An underwater vehicle is charged at the quay through a wet-mate socket that stands upright in the hand hole in its nose; design the piece that holds the socket there. The hole is upright with a PVC wall, 114.9 mm across at the level of the socket's seat, and widens upwards by 1.5 degrees a side. Its wall is straight from 10 mm below the seat to 40 mm above it. The socket's axis stands 36 mm from the hole's. It has an M12 stem 19 mm long, a hexagon of 19 mm across flats above the seat and a nut of 18 mm across flats, 6 mm high, below. People pull the plug upwards with up to 100 N. The place is flooded with sea water down to 500 m, and we need five a year.

The socket hangs 21 mm off a curved, tapered wall, so the piece is a small bracket whose back copies that wall less 0.1 mm for glue. Printing in PA12 gives that surface without tooling, and solid nylon doesn't mind the depth.

The shelf is 6 mm thick and 26 mm wide, with a 12.4 mm hole for the stem. Shelf and nut take 12 of the stem's 19 mm. A 100 N pull bends the shelf at its root with 100 × 13 / 156 = 8 MPa.

The glue matters more. There is little wall below the seat, so the back rises 20 mm above the shelf and makes a bonded face 26 mm high. The pull's 2.1 N m then loads its edge with about 0.7 MPa. The back starts 13 mm from the socket's axis, which clears the hexagon's corners by 2 mm. The shelf's free end is rounded about the socket.

The part in CadQuery (millimetres):

```python
"""Socket shelf. Holds the charging and data socket upright in the hand hole. Its back follows the hole's wall.
Drawn where it sits in the vehicle: x runs aft and z up, the hole's axis stands at x = 162, y = 0, and the socket's seat lies at z = 334."""

import math
import cadquery as cq

COVER_X = 162
HATCH_D = 110
DECK_SOCKET = (COVER_X, -36, 334)
FUS_DRAFT = 1.5


def tan(a):
    return math.tan(math.radians(a))


def hatch(inset):
    """The hand hole through the nose hump, with draft."""
    cone = cq.Solid.makeCone(
        HATCH_D / 2 + inset,
        HATCH_D / 2 + inset + 250 * tan(FUS_DRAFT),
        250,
        pnt=cq.Vector(COVER_X, 0, 240),
        dir=cq.Vector(0, 0, 1),
    )
    return cq.Workplane(obj=cone)


BOND_LINE = 0.1
SHELF_W, SHELF_T, SHELF_H, SHELF_BACK = 26, 6, 26, 13

x, y, top = DECK_SOCKET
back = cq.Workplane("XY", origin=(x, y - 2 * SHELF_BACK, top)).box(
    SHELF_W, SHELF_BACK, SHELF_H - SHELF_T, centered=(True, False, False)
)
shelf = (
    cq.Workplane("XY", origin=(x, y - SHELF_W / 2, top - SHELF_T))
    .slot2D(2 * SHELF_W, SHELF_W, angle=90)
    .extrude(SHELF_T)
    .union(back)
    .intersect(hatch(-BOND_LINE))
    .copyWorkplane(cq.Workplane("XY", origin=DECK_SOCKET))
    .hole(2 * 6.2)
)

result = shelf
```
